- Hold a solar module in the tray of a toy's deck, and set its height.
- Datum: the module's centre. The module is 43.4 x 26.8 mm with its corners cut by 3.5 mm, 2.5 mm thick, and weighs 5 g.
- The tray is 3.0 mm deep. The module's face should end between level with the rim and 1 mm above it.
- A socket on the module's back passes down through a window of 9 x 6 mm in the tray, centred 3.5 mm toward the tail. A plug is later pushed up into it from below.
- A child may press on the module with 40 N. The tray's floor and the module's back are not perfectly flat.
- It sits in full sun, in dry use.
- 100,000 a year, fitted by hand in seconds.

Glue would need dosing and curing time, and would not set the height. Double-sided foam tape does both jobs at once and takes up uneven faces.

A thickness of 1.0 mm puts the module's face 1.0 + 2.5 - 3.0 = 0.5 mm above the rim, in the middle of the allowed range.

The outline is 38 x 22 mm, so it stays more than 1 mm inside the module's outline and no sticky border shows. A notch 10 mm wide clears the socket's window by 0.5 mm on each side. It is open toward the front, so the waste comes away as part of the surround and no loose slug has to be picked out of the die.

This leaves 38 x 22 - 10 x 18.5 = 651 mm² of tape. A 40 N press spread over it is only 0.06 MPa, and the 3.5 mm bridge behind the socket keeps the pad in one piece. A steel-rule die cuts it, with corners of 0.6 mm.

CAD program (CadQuery, mm):

```python
"""Foam pad."""

import cadquery as cq

PAD, PAD_T = (38.0, 22.0), 1.0  # foam tape
PAD_NOTCH_W, PAD_NOTCH_Y = 10.0, 7.5
DIE_CORNER_R = 0.6  # of die-cut pieces


def make_foam_pad():
    notch = (
        cq.Workplane("XY")
        .center(0, PAD_NOTCH_Y - PAD[1] / 2)
        .rect(PAD_NOTCH_W, PAD[1])
        .extrude(PAD_T)
    )
    return (
        cq.Workplane("XY")
        .rect(*PAD)
        .extrude(PAD_T)
        .cut(notch)
        .edges("|Z")
        .fillet(DIE_CORNER_R)
    )


result = make_foam_pad()
```
